A small indoor robot has two upright side plates whose inner faces are 137.4 mm apart, and this cover ties them together over the battery bay and lets warm air out; 1,000 are made a year. Measured in mm forward from the drive axis and up from the floor, M3 screws come through both plates at (154.5, 82.5) and (180.5, 82.5), the plates' top edges lie at height 89.5 from 149 to 202, and the strapped battery reaches height 76. The nose panel's side flanges lie against the same inner faces, with an upper edge from (197.2, 77.4) to (204.8, 83), and the wheels can load a side plate with a tipping moment of 0.47 N m.

The cover has to be both a lid and a brace, so it is a shallow channel: a flat web with a flange down each side. It is laser-cut from 2.28 mm 5052, bent twice, drilled and anodised.

The flanges are 14 mm deep. Their holes lie 8 mm below the top face and take M3 clinch nuts, so the screws go in from outside. A hole's edge is only 1.3 mm from the bend, where the usual rule asks for two sheet thicknesses, 4.6 mm; cut to size in the flat, it can be drawn out of round and hold its nut badly. So the laser cuts only a 3 mm pilot, which is drilled out to 4.2 mm after bending; that leaves the drill 0.6 mm all round to true the hole, and costs four holes' drilling a cover. The program shows the finished holes, so the flat pattern for the laser must have them at 3 mm.

At its front end each flange is cut back by 11 mm along its lower edge. A square corner would run into the nose panel's flange, which lies in the same plane.

Seven slots, 3 and 3.2 mm wide, vent the bay. They run across the robot, so they take little from the section that resists tipping. Between the flanges' ends, 49.6 mm of metal remains, and 470 N mm gives about 11 MPa. The web narrows at its front corners.

CAD program (FreeCAD, mm):

```python
"""Hood: x runs forward from its rear edge, 143.5 mm ahead of the drive axis, and z up from its top face, 90.5 mm above the floor."""

import math

import FreeCAD as App
import Part
from FreeCAD import Vector

SHEET = 2.28
BEND_OUT = 2 * SHEET  # outside radius of every bend
SIDE_Y = 71  # outer face of the side plates
INNER_Y = SIDE_Y - SHEET
WEB_Y = INNER_Y - BEND_OUT  # where a cross panel starts to bend into its flanges
CLINCH_HOLE = 4.2  # as finished; the flat pattern has a 3 mm pilot here
FLANGE_DEPTH, FLANGE_HOLE = 14, 8  # flanges of the cross panels, from the panel's face; the holes end 1.3 mm from the bend, so they are drilled out after bending
HOOD_LENGTH = 64
HOOD_HOLES = (11, 37)
SIDES = (-1, 1)  # right, left


def outline(corners):
    """A face through corners (x, y) or (x, y, radius)."""
    points = [Vector(c[0], c[1], 0) for c in corners]
    rounds = []  # start, middle and end of each corner's arc
    for i, corner in enumerate(corners):
        p = points[i]
        if len(corner) == 2:
            rounds.append((p, p, p))
            continue
        radius = corner[2]
        back = (points[i - 1] - p).normalize()
        ahead = (points[(i + 1) % len(points)] - p).normalize()
        half_angle = back.getAngle(ahead) / 2
        setback = radius / math.tan(half_angle)
        inward = (back + ahead).normalize()
        middle = p + inward * (radius / math.sin(half_angle) - radius)
        rounds.append((p + back * setback, middle, p + ahead * setback))
    edges = []
    for i, (start, middle, end) in enumerate(rounds):
        edges.append(Part.LineSegment(rounds[i - 1][2], start).toShape())
        if len(corners[i]) == 3:
            edges.append(Part.Arc(start, middle, end).toShape())
    return Part.Face(Part.Wire(edges))


def both_sides(half):
    """The corners of an outline that is symmetric about the x axis, from those of its left half."""
    return half + [(c[0], -c[1], *c[2:]) for c in reversed(half) if c[1]]


def slot(x, y, length, width):
    """A face with round ends, centred on (x, y) and long in y."""
    r = width / 2
    h = length / 2 - r
    a, b = Vector(x + r, y - h, 0), Vector(x + r, y + h, 0)
    c, d = Vector(x - r, y + h, 0), Vector(x - r, y - h, 0)
    return Part.Face(Part.Wire([
        Part.LineSegment(a, b).toShape(),
        Part.Arc(b, Vector(x, y + h + r, 0), c).toShape(),
        Part.LineSegment(c, d).toShape(),
        Part.Arc(d, Vector(x, y - h - r, 0), a).toShape(),
    ]))


def bend(x, y, z):
    """A square bend along x between the limits x, about the line (y, z), from the top round to +y."""
    def at(radius, angle):
        a = math.radians(angle)
        return Vector(x[0], y + radius * math.cos(a), z + radius * math.sin(a))

    inside = BEND_OUT - SHEET
    section = Part.Face(Part.Wire([
        Part.Arc(at(BEND_OUT, 0), at(BEND_OUT, 45), at(BEND_OUT, 90)).toShape(),
        Part.LineSegment(at(BEND_OUT, 90), at(inside, 90)).toShape(),
        Part.Arc(at(inside, 90), at(inside, 45), at(inside, 0)).toShape(),
        Part.LineSegment(at(inside, 0), at(BEND_OUT, 0)).toShape(),
    ]))
    return section.extrude(Vector(x[1] - x[0], 0, 0))


def cross_panel(web, start, end, holes, cut_back=0):
    """A panel under z = 0 with a flange down each side from start to end, which takes clinch nuts."""
    panel = web.extrude(Vector(0, 0, -SHEET))
    face = outline([(start, -BEND_OUT), (start, -FLANGE_DEPTH, 2), (end - cut_back, -FLANGE_DEPTH, 2), (end, -BEND_OUT)])
    face.rotate(Vector(0, 0, 0), Vector(1, 0, 0), 90)
    face.translate(Vector(0, INNER_Y, 0))
    flange = face.extrude(Vector(0, -SHEET, 0))
    flange = flange.cut([
        Part.makeCylinder(CLINCH_HOLE / 2, SHEET + 2, Vector(x, INNER_Y + 1, -FLANGE_HOLE), Vector(0, -1, 0))
        for x in holes
    ])
    flange = flange.fuse(bend((start, end), WEB_Y, -BEND_OUT))
    mirrored = flange.mirror(Vector(0, 0, 0), Vector(0, 1, 0))
    return panel.multiFuse([flange, mirrored]).removeSplitter()


def make_hood():
    shoulder = HOOD_LENGTH - 8
    web = outline(both_sides([(0, WEB_Y), (shoulder, WEB_Y), (HOOD_LENGTH, 60, 3)]))
    slots = [slot(x, s * 33.5, 48, 3.2) for x in (14.5, 45.5) for s in SIDES]
    slots += [slot(58, y, 34, 3) for y in (-42, 0, 42)]
    return cross_panel(web.cut(slots), 0, shoulder, HOOD_HOLES, cut_back=11)


result = make_hood()
Part.show(result)
```
